- Middle section of a servo motor's body: it grips the stator, takes its heat outward and spaces the two end housings. Yearly need: 300.
- Datum: z is measured behind the motor's mounting face, on the shaft axis; y up, x right seen from behind. This part fills z 39 to 120.
- Steel stator stack: 80.1 to 80.2 mm outside, z 54 to 94, put in from the front. Its end insulators are 77 mm across.
- End housings: 88 mm square with 9 mm corner chamfers. Each enters with a 79.95 mm spigot, 5 mm long, carrying an O-ring 77 x 1.5.
- Four M4 tie screws pass on a 100 mm circle at 45°.
- A 3 x 10 spring pin at (16, -40) in each end stands out 4 mm.
- 5.7 N m peak from the stator, 9 N m from the rear end housing, about 60 W of heat; body up to 100 °C. IP65.

The section is the same from end to end, so a 6063-T6 extrusion gives the outside and the four hollow corners for the tie screws without machining. All seats are then bored in one chucking.

The stack seat is 80 mm, held to 0/-0.025, so the stack is 0.10 to 0.225 mm oversize and the housing is shrunk on hot. At 100 °C aluminium gains about 0.073 mm on steel, and at least 0.027 mm of grip remains. The tightest pair would stretch the wall by 0.225 / 80, or 197 MPa if the stack did not give at all. That is close to yield, so the web between seat and hollow corner is kept at 3.5 mm, near the 4 mm of the flat sides, lest the stretch gather there.

At z 94 the bore steps in to 78 mm and stops the stack, and still clears the insulators by 0.5 mm a side. The rear spigot gets its own 80 mm seat, 6 mm deep. Lead-in chamfers at both mouths spare the O-rings.

The model, in CadQuery:

```python
"""Stator housing."""

import math

import cadquery as cq

BODY, BODY_CHAMFER = 88, 9
HOUSING_AT = 39
REAR_AT = 120
BORE_D = 80
SPIGOT_L = 5
O_LEAD = 0.4
O_LEAD_L = 1
STOP_D = 78
VOID_IN, VOID_WALL, VOID_R = 43.5, 3, 2  # hollow corners of the extrusion, which take the tie screws
PIN_D = 3
PIN_SEAT = 6
HOUSING_PIN = (16, -40)
LAMINATIONS = 80
LAMINATION_T = 0.5
STACK_AT = 54
STACK_L = LAMINATIONS * LAMINATION_T


def half_section(points):
    """Sketch to revolve about Z, from (diameter, z) points."""
    return cq.Workplane("XZ").polyline([(d / 2, z) for d, z in points]).close()


def corner_void():
    """One hollow corner of the stator housing's extrusion."""
    side = BODY / 2 - VOID_WALL
    bevel = BODY - BODY_CHAMFER - VOID_WALL * math.sqrt(2) - side
    tip = math.sqrt(VOID_IN**2 - side**2)
    mid = VOID_IN / math.sqrt(2)
    return (
        cq.Workplane("XY", origin=(0, 0, HOUSING_AT))
        .moveTo(side, tip)
        .lineTo(side, bevel)
        .lineTo(bevel, side)
        .lineTo(tip, side)
        .threePointArc((mid, mid), (side, tip))
        .close()
        .extrude(REAR_AT - HOUSING_AT)
        .edges("|Z")
        .fillet(VOID_R)
    )


HOUSING_FRONT_BORE = [(BORE_D + 2 * O_LEAD, HOUSING_AT), (BORE_D, HOUSING_AT + O_LEAD_L), (BORE_D, STACK_AT + STACK_L), (STOP_D, STACK_AT + STACK_L)]
HOUSING_REAR_BORE = [(BORE_D + 2 * O_LEAD, REAR_AT), (BORE_D, REAR_AT - O_LEAD_L), (BORE_D, REAR_AT - SPIGOT_L - 1), (STOP_D, REAR_AT - SPIGOT_L - 1)]

housing = (
    cq.Workplane("XY", origin=(0, 0, HOUSING_AT))
    .rect(BODY, BODY)
    .extrude(REAR_AT - HOUSING_AT)
    .edges("|Z")
    .chamfer(BODY_CHAMFER)
)
void = corner_void()
for angle in (0, 90, 180, 270):
    housing = housing.cut(void.rotate((0, 0, 0), (0, 0, 1), angle))

bore = half_section(
    [(0, HOUSING_AT), *HOUSING_FRONT_BORE, *HOUSING_REAR_BORE[::-1], (0, REAR_AT)]
).revolve(360, (0, 0, 0), (0, 1, 0))
housing = housing.cut(bore)

for at, depth in ((HOUSING_AT, PIN_SEAT), (REAR_AT, -PIN_SEAT)):
    pin = cq.Workplane("XY", origin=(*HOUSING_PIN, at)).circle(PIN_D / 2).extrude(depth)
    housing = housing.cut(pin)

result = housing
```
